A screw presenter needs a base that joins its walls and carries its vibrator; 400 are needed a year. Measure from the middle of the front wall's inner face, at the level of the base's underside, with y to the rear. The side walls' inner faces lie at x = ±58, with M3 screws at y = 48 and 175, 3 mm up. The front wall takes three countersunk M3 screws at x = -27, 0 and 27, 11.5 mm up. The face wall and the rear wall stand 6 mm up, and the rear wall's outer face is at y = 202. Four rubber feet with M4 studs, 5 mm long, sit below at x = ±42, y = 12 and 182. The vibrator is held by M3 screws at x = ±25, y = 55. The presenter weighs about 3 kg, shakes all day and stands in a dry hall.

The base has to take threads from below, from above and from three edges, while it is shaken. Folded sheet would need nuts at all of them, so I mill it from 6061 plate, 116 x 202 mm.

It is 6 mm thick, which is the level the walls stand on. That takes the whole 5 mm stud of a foot, and leaves 1.5 mm of metal on each side of the M3 threads in the long edges.

The front wall's screws lie 11.5 mm up, above the plate. A rib along the front edge, 8 mm thick and rising to 15 mm, takes them with 8 mm of thread. It is 66 mm long, so it runs 6 mm past the outer screws. The rib is milled in one with the plate, so no joint can shake loose.

Plate and rib are milled from above in one set-up. Only the edge holes need a jig.

CAD program (CadQuery, mm):

```python
"""Presenter floor. The brief's datum lies at (0, -260, 215) here; the axes run the same way."""

import cadquery as cq


def grid(us, vs):
    return [(u, v) for u in us for v in vs]


def row(first, pitch, count):
    return [first + pitch * k for k in range(count)]


def both(half, middle=0):
    return (middle - half, middle + half)


PITCH = {3: 0.5, 4: 0.7, 5: 0.8, 6: 1, 8: 1.25, 10: 1.5}
CASE_X = 58
CASE_FRONT = -266
CASE_REAR = -58
CASE_FLOOR = 215
CASE_T = 6
CASE_SCREWS = {"floor": grid((-212, -85), [CASE_FLOOR + CASE_T / 2])}
CASE_FEET = grid(both(42), (-248, -78))
FRONT_SCREWS = grid(row(-27, 27, 3), [226.5])
VIBRATOR_Y = -205
VIBRATOR_X = 25

VIBRATOR_SCREWS = grid(both(VIBRATOR_X), [VIBRATOR_Y])
CASE_BED = CASE_FLOOR + CASE_T


def make_presenter_floor():
    front = CASE_FRONT + CASE_T
    top = cq.Workplane("XY", origin=(0, 0, CASE_BED))

    floor = (
        cq.Workplane("XY", origin=(0, front, CASE_FLOOR))
        .box(2 * CASE_X, CASE_REAR - front, CASE_T, centered=(True, False, False))
    )
    bar = (
        cq.Workplane("XY", origin=(0, front, CASE_BED))
        .box(2 * 33, 8, CASE_FLOOR + 15 - CASE_BED, centered=(True, False, False))
    )
    floor = (
        floor.union(bar)
        .copyWorkplane(top)
        .pushPoints(CASE_FEET)
        .circle(4 / 2)
        .cutBlind(-CASE_T)
        .copyWorkplane(top)
        .pushPoints(VIBRATOR_SCREWS)
        .circle(3 / 2)
        .cutBlind(-CASE_T)
        .copyWorkplane(cq.Workplane("XZ", origin=(0, front, 0)))
        .pushPoints(FRONT_SCREWS)
        .circle(3 / 2)
        .cutBlind(-8)
    )

    # blind taps in both sides: the thread, then the core drilled three pitches deeper
    for x, inward in ((-CASE_X, 1), (CASE_X, -1)):
        side = cq.Workplane("YZ", origin=(x, 0, 0))
        for d, depth in ((3, 6), (3 - PITCH[3], 6 + 3 * PITCH[3])):
            floor = (
                floor.copyWorkplane(side)
                .pushPoints(CASE_SCREWS["floor"])
                .circle(d / 2)
                .cutBlind(inward * depth)
            )
    return floor


result = make_presenter_floor()
```
